The first of two skins round a battery block. It holds the cover boards together and covers the top, the base and both broad faces. A second skin follows and closes the narrow sides, so this one must reach at least 8 mm round onto them.

The block is 88.9 mm wide (x), 72.3 mm deep (y) and 215.8 mm high, with edges of about 2 mm radius. Three leads leave the top through an 18 mm hole in the lid, centred 11 mm to the right of the middle and 10.5 mm to the front. Their connectors, up to 15.7 mm wide, are already fitted. Sealant will later be laid round the leads, 30 mm across; it must bond to both lid and skin.

The top can get warm, about 70 °C. The pack's depth is tight, so keep the skin under 0.3 mm. 30,000 a year.

Heat-shrink PVC tube suits this: it goes on loose, then draws tight over the boards without a mould. A grade for 85 °C leaves margin over the warm top.

The tube is slipped on sideways, along x, so its wall covers the top, base and broad faces in one piece. Its open ends shrink round the edges onto the narrow sides. They reach 9.8 mm in, which locks the sleeve in place and gives the second skin something to overlap. The wall is 0.15 mm once shrunk.

The lead hole is made before shrinking and ends up 22 mm across. That is 2 mm more all round than the lid's hole, so the film does not creep over it if it shrinks a little off centre. It also bares a ring of lid for the sealant, which still laps 4 mm onto the film.

CAD program (CadQuery, mm):

```python
"""Inner sleeve. Shrunk on along x: its ends curl over the sides."""

import cadquery as cq

ROWS, COLUMNS, PITCH = 10, 4, 20.2
CELL_L = 65
POCKET_D = 18.6
HOLDER_WALL = 1.2
LIP = 1.5
HOLDER_W = (COLUMNS - 1) * PITCH + POCKET_D + 2 * HOLDER_WALL
HOLDER_H = (ROWS - 1) * PITCH + POCKET_D + 2 * HOLDER_WALL
PAPER, PAD, SIDE_FOAM, LAMINATE, TAPE, INNER_FILM, OUTER_FILM = 0.25, 1, 3, 0.5, 0.15, 0.15, 0.2
EDGE_R, CURL, CURL_R, BAY_H = 2.5, 10, 8, 11
W = HOLDER_W + 2 * (SIDE_FOAM + LAMINATE + TAPE + INNER_FILM + OUTER_FILM)
D = CELL_L + 2 * (PAPER + LIP + PAPER + PAD + LAMINATE + TAPE + INNER_FILM + OUTER_FILM)
H = PAD + HOLDER_H + BAY_H + 2 * (LAMINATE + INNER_FILM + OUTER_FILM)
TIE_AT = (11, 4.5)
EXIT_AT = (TIE_AT[0], -10.5)
FILM_HOLE = 22


def body(inset):
    return (
        cq.Workplane("XY")
        .box(W - 2 * inset, D - 2 * inset, H - 2 * inset)
        .edges()
        .fillet(EDGE_R - inset)
    )


opening = (
    cq.Workplane("XY")
    .box(2 * W, D - 2 * CURL, H - 2 * CURL)
    .edges("|X")
    .fillet(CURL_R)
)
film_hole = cq.Workplane("XY").center(*EXIT_AT).circle(FILM_HOLE / 2).extrude(H)

sleeve = (
    body(OUTER_FILM)
    .cut(body(OUTER_FILM + INNER_FILM))
    .cut(opening)
    .cut(film_hole)
)

result = sleeve
```
